Please design the seal between an electronics hull and its lid, for a machine that works in hose spray. We need 40 a year.

Measure x from the centreline and y forward from the rim's rear edge. The flat rim is 276 mm wide and 669 long. Its opening is 236 wide, from y 20 to 594, with 10 mm corner radii. A weld bead takes the rim's front 7 mm. The lid is 2 mm aluminium sheet, 276 x 662 mm.

M5 screws pull it down at x ±127, y 11 to 651 in steps of 80, and at x ±42, y 11 and 651. Round each screw a metal stop, 8 mm across, holds the lid 2 mm off the rim. Four posts with 11 mm spigots pass through at (±101, 10) and (±105, 609), each with an M6 bolt down its middle. The threaded holes for all 26 screws and bolts run right through the rim into the hull, and their threads are sealed with threadlocker. The lid comes off for service.

The gap is set at 2 mm by the stops, so the choice is what to squeeze into it. Solid rubber would push the thin lid up between screws that stand 80 to 85 mm apart. Closed-cell foam yields easily and soaks up hardly any water. A 3 mm sheet is squeezed by a third.

The seal is one flat frame cut from sheet, so it has no joint to leak. It covers the rim: 20 mm wide at the sides and rear, and 68 mm at the front, where it ends 7 mm short to clear the weld bead.

The 22 screw holes are 8 mm, the size of the stops, and leave at least 5 mm of foam on the inside and 7 mm outside. The four spigot holes are 11.5 mm, a quarter millimetre clear all round. The rear pair leaves the narrowest foam, 4.25 mm on each side.

The foam can't stop water that runs down inside these holes, along a screw or a post. Only the threadlocker keeps that out of the hull, so the threads are cleaned and given fresh threadlocker each time the lid has been off.

The part in OpenSCAD (millimetres):

```openscad
// Lid gasket. The rim's rear edge lies at y = -31 here, so y is 31 less than in the brief; z is up from the foam's underside.

$fn = 96;

SIDES = [-1, 1];  // left, right
HULL_X = 138;
HULL_REAR = -31;
HULL_FRONT = 638;
RIM_W = 20;
RIM_FRONT_W = 75;
SEAL_T = 2;
BEAD_LAND = 7;
// closed-cell foam, which the thin lid squeezes by a third, down to a stop at each screw
LID_FOAM = 3;
LID_STOP = [5.3, 8, SEAL_T];
SPACER_SPIGOT = 11;
LID_SCREWS = [
    for (s = SIDES, y = [-20:80:620]) [s * 127, y],
    for (x = [-42, 42], y = [-20, 620]) [x, y]
];
DECK_BOLTS = [for (s = SIDES) [s * 101, -21]];
PEDESTAL_BOLT_X = 105;
PEDESTAL_REAR_Y = 578;

HULL_MID = (HULL_REAR + HULL_FRONT) / 2;
HULL_L = HULL_FRONT - HULL_REAR;
SPACER_AT = concat(DECK_BOLTS, [for (s = SIDES) [s * PEDESTAL_BOLT_X, PEDESTAL_REAR_Y]]);

module rounded_rectangle(w, l, r) {
    offset(r = r)
        square([w - 2 * r, l - 2 * r], center = true);
}

module holes(points, d) {
    for (p = points)
        translate(p)
            circle(d = d);
}

// land: what stays free at the front, for the weld bead.
module hull_top(land = BEAD_LAND) {
    difference() {
        translate([0, HULL_MID - land / 2])
            rounded_rectangle(2 * HULL_X, HULL_L - land, 2);
        translate([0, HULL_MID - (RIM_FRONT_W - RIM_W) / 2])
            rounded_rectangle(2 * (HULL_X - RIM_W), HULL_L - RIM_W - RIM_FRONT_W, 10);
    }
}

module gasket() {
    linear_extrude(LID_FOAM)
        difference() {
            hull_top();
            holes(LID_SCREWS, LID_STOP[1]);
            holes(SPACER_AT, SPACER_SPIGOT + 0.5);
        }
}

gasket();
```
